A drive box on a rope robot needs the rear half of its lid, three a year, for dry outdoor work with a warm motor turning just beneath it. From the middle of the seam edge on the outer face (x along the box, y to the rear, z into the box), the front half brings M3 screws through at x = 0, ±39 and ±78, z = 5.5; 6 mm end walls stand at x = ±89, each with one M3 screw at y = 61.5, z = 5.5, and an opening for air from y = 6 to 22; the rear cover at y = 70 begins only at z = 7. The motor's housing, 49.4 mm across its screw heads, turns about the line y = 0, z = 34.5.

Heat has to leave above the motor, and the screws come in at the edges, so this is a thin skin with thick edges. It is milled from 6061-T6, 178 × 70 × 9 mm.

The skin is 1.5 mm. Along the seam a 6 mm rib takes five M3 threads. It is cut down to 4 mm between them and stays 0.8 mm clear of the turning screw heads.

Three slots of 8 × 16 mm lie beside the rib, over the motor and its gearhead. A notch at each end continues the row into the end wall's opening.

The rear edge is bevelled 7 mm, down to where the cover begins. A solid 13 mm lip would be heavy, so a pocket 154 mm long thins it to 8 mm, with about 1.8 mm of metal left where the pocket comes nearest the bevel. The lip stays full at both ends, where the end screws need threads 8 mm deep in holes drilled 10 mm.

The model, in FreeCAD:

```python
"""Rear top."""

import math

import FreeCAD as App
import Part
from FreeCAD import Vector

TAP_DRILL = {3: 2.5, 4: 3.3, 5: 4.2, 6: 5}
BOX_X = 95
BOX_Y = 70
END_T = 6
DECK_X = BOX_X - END_T
DECK_T = 9
SKIN = 1.5
RIB = 6
LIP = 13
BEVEL = 7
SCALLOP_L, SCALLOP_Z, LIP_POCKET, POCKET_R = 29, 4, (154, 20), 5.5  # the ribs are low between their screws, and the lips thin between theirs
LIP_POCKET_Y = BOX_Y - BEVEL - 1 - LIP_POCKET[1] / 2
SCREW_H, EDGE_THREAD = 5.5, (8, 10)  # edge screws, from a deck's outer face; tapped and drilled depth
SEAM_XS = [39 * k for k in range(-2, 3)]
SCALLOP_XS = [(a + b) / 2 for a, b in zip(SEAM_XS, SEAM_XS[1:])]
VENT_PITCH, VENT_W, VENT_L, CORNER_R = 43, 8, 16, 2.5
REAR_SCREW_Y = 61.5


def rounded(*points):
    """A closed outline through (x, y) or (x, y, corner radius)."""
    corners = []
    for i, (x, y, *radius) in enumerate(points):
        p = Vector(x, y, 0)
        if not radius:
            corners.append([p])
            continue
        r = radius[0]
        a = (Vector(*points[i - 1][:2], 0) - p).normalize()
        b = (Vector(*points[(i + 1) % len(points)][:2], 0) - p).normalize()
        half = a.getAngle(b) / 2
        middle = p + (a + b).normalize() * (r / math.sin(half) - r)
        corners.append([p + a * (r / math.tan(half)), middle, p + b * (r / math.tan(half))])
    edges = []
    for corner, following in zip(corners, corners[1:] + corners[:1]):
        if len(corner) == 3:
            edges.append(Part.Arc(*corner).toShape())
        edges.append(Part.LineSegment(corner[-1], following[0]).toShape())
    return Part.Face(Part.Wire(edges))


def rounded_rectangle(x, y, width, length, r):
    """A rectangle centred at (x, y)."""
    w, h = width / 2, length / 2
    return rounded((x - w, y - h, r), (x + w, y - h, r), (x + w, y + h, r), (x - w, y + h, r))


VENTS = [(k * VENT_PITCH, RIB + VENT_L / 2) for k in (-1, 0, 1)]


def seam_holes():
    return [Part.makeCylinder(3 / 2, RIB, Vector(x, 0, SCREW_H), Vector(0, 1, 0)) for x in SEAM_XS]


def scallops():  # they lower the seam rib between its screws
    return [Part.makeBox(SCALLOP_L, 2 * RIB, DECK_T, Vector(x - SCALLOP_L / 2, -RIB, SCALLOP_Z)) for x in SCALLOP_XS]


def rear_deck_outline():
    inner = 2 * VENT_PITCH - VENT_W / 2
    right = [(DECK_X, 0), (DECK_X, RIB), (inner, RIB, CORNER_R), (inner, RIB + VENT_L, CORNER_R), (DECK_X, RIB + VENT_L), (DECK_X, BOX_Y)]
    return rounded(*right, *[(-x, *rest) for x, *rest in reversed(right)])


def tapped(d, depth, drilled, point, direction):
    """A blind thread in the tap drill's hole, from point along direction."""
    return [
        Part.makeCylinder(d / 2, depth, point, direction),
        Part.makeCylinder(TAP_DRILL[d] / 2, drilled, point, direction),
    ]


deck = rear_deck_outline().extrude(Vector(0, 0, DECK_T))

# hollow between seam rib and lip
deck = deck.cut(Part.makeBox(2 * DECK_X, BOX_Y - LIP - RIB, DECK_T, Vector(-DECK_X, RIB, SKIN)))

pocket = rounded_rectangle(0, LIP_POCKET_Y, *LIP_POCKET, POCKET_R).extrude(Vector(0, 0, DECK_T))
pocket.translate(Vector(0, 0, SKIN))
deck = deck.cut(pocket)
deck = deck.cut(scallops()).removeSplitter()

bevel_edges = [e for e in deck.Edges if abs(e.CenterOfMass.y - BOX_Y) < 1e-3 and abs(e.CenterOfMass.z) < 1e-3]
deck = deck.makeChamfer(BEVEL, bevel_edges)

deck = deck.cut([rounded_rectangle(x, y, VENT_W, VENT_L, CORNER_R).extrude(Vector(0, 0, SKIN)) for x, y in VENTS])
deck = deck.cut(seam_holes())
for side in (-1, 1):
    for hole in tapped(3, *EDGE_THREAD, Vector(side * DECK_X, REAR_SCREW_Y, SCREW_H), Vector(-side, 0, 0)):
        deck = deck.cut(hole)

result = deck.removeSplitter()
Part.show(result)
```
